We need the band that forms the middle of a steering servo's case and takes the heat from its motor. It is clamped between two plastic parts with an outline of 40.5 x 21 mm and R1.4 corners, 7.5 mm apart.

Datum is the centre of the band's lower face, x toward the motor. A motor 17 mm across passes right through at (9.7, 0). It gives off 1.3 W in steady use and reacts with 10 mN m at stall. Four 1.7 mm screws pass at (±17.9, ±8.1). Beside the motor, leave room for a circuit board from x -17.6 to 0.4, 17 mm wide and cut back round the screws, which reaches 0.3 mm into the band. Also leave room for a 12.1 mm square potentiometer housing with R0.9 corners at (-11.5, 0), and for wires between it and the motor. The plastic parts locate in the band by a rim 0.9 mm deep at the top and four lugs 0.8 mm high at the bottom. Rim and lugs stand 1.5 mm inside the outline, keep 2.3 mm from the screws' centres and reach no further than x 2.8.

The outside shows and is handled. Use is dry. Quantity: 10,000 a year.

Heat calls for metal in close contact with the motor, and a bay of one shape over the whole 7.5 mm of height clears the board, the housing, the rim and the lugs. That suits an extruded section in 6063-T6, sliced to length. Milling each band from solid would cut away the whole inside, and a die casting would still need its bore machined.

The section has 1.3 mm walls round a bay for board and potentiometer. The bay runs to x 3.4 and opens into the motor's seat, so wires can pass. Even so, the seat wraps about 270 degrees of the motor, some 290 mm² of contact.

An extruded bore isn't true enough to seat a motor, so it is drawn at 16.5 mm and bored to 17.06, which leaves a thin film for adhesive. A 0.3 mm lead-in at the bottom guides the motor in. The screw holes are drilled at 2.0 mm, with 2.0 mm of metal left to the bore. The outer edges are chamfered, since the band is handled.

CAD program (OpenSCAD, mm):

```openscad
// Middle case.

$fn = 96;

CASE_L = 40.5;
CASE_W = 21;
CORNER_R = 1.4;
Z_BAND = 3.3;
Z_DECK = 10.8;
SEAM = 0.12;
LEAD_IN = 0.3;
INSIDE_R = 0.4;
SCREW_X = 17.9;
SCREW_Y = 8.1;
SCREW_HOLE_D = 2;
SCREWS = [for (sx = [-1, 1], sy = [-1, 1]) [sx * SCREW_X, sy * SCREW_Y]];
BAND_WALL = 1.3;
BAND_BOSS_R = 2.1;
BAY_END = 3.4;
BORE_STOCK = 0.5;
MOTOR = [9.7, 0];
MOTOR_D = 17;
MOTOR_PLAY = 0.06;

height = Z_DECK - Z_BAND;
motor_r = (MOTOR_D + MOTOR_PLAY) / 2;
eps = 0.01;

module rounded_rectangle(l, w, r) {
    offset(r = r)
        square([l - 2 * r, w - 2 * r], center = true);
}

// The inside of the case within a wall and round the four screw bosses, as far as x = end.
module room(wall, boss_r, end, radius = INSIDE_R) {
    offset(r = radius) offset(delta = -radius)
        difference() {
            square([CASE_L - 2 * wall, CASE_W - 2 * wall], center = true);
            for (p = SCREWS)
                translate([p.x * (1 + boss_r / SCREW_X), p.y * (1 + boss_r / SCREW_Y)])
                    rounded_rectangle(4 * boss_r, 4 * boss_r, boss_r);
            translate([end, -CASE_W / 2])
                square([CASE_L, CASE_W]);
        }
}

// A bay for the board, open to the motor's seat, which has stock for boring.
module bay() {
    offset(r = -INSIDE_R) offset(delta = INSIDE_R)
        union() {
            room(BAND_WALL, BAND_BOSS_R, BAY_END);
            translate(MOTOR)
                circle(d = MOTOR_D - BORE_STOCK);
        }
}

// The outside of the middle case, chamfered along both seams.
module body() {
    hull() {
        linear_extrude(height)
            rounded_rectangle(CASE_L - 2 * SEAM, CASE_W - 2 * SEAM, CORNER_R - SEAM);
        translate([0, 0, SEAM])
            linear_extrude(height - 2 * SEAM)
                rounded_rectangle(CASE_L, CASE_W, CORNER_R);
    }
}

difference() {
    body();
    translate([0, 0, -eps])
        linear_extrude(height + 2 * eps)
            bay();
    // the motor's seat and its lead-in
    translate([MOTOR.x, MOTOR.y, -eps]) {
        cylinder(r = motor_r, h = height + 2 * eps);
        cylinder(r1 = motor_r + LEAD_IN + eps, r2 = motor_r, h = LEAD_IN + eps);
    }
    for (p = SCREWS)
        translate([p.x, p.y, -eps])
            cylinder(d = SCREW_HOLE_D, h = height + 2 * eps);
}
```
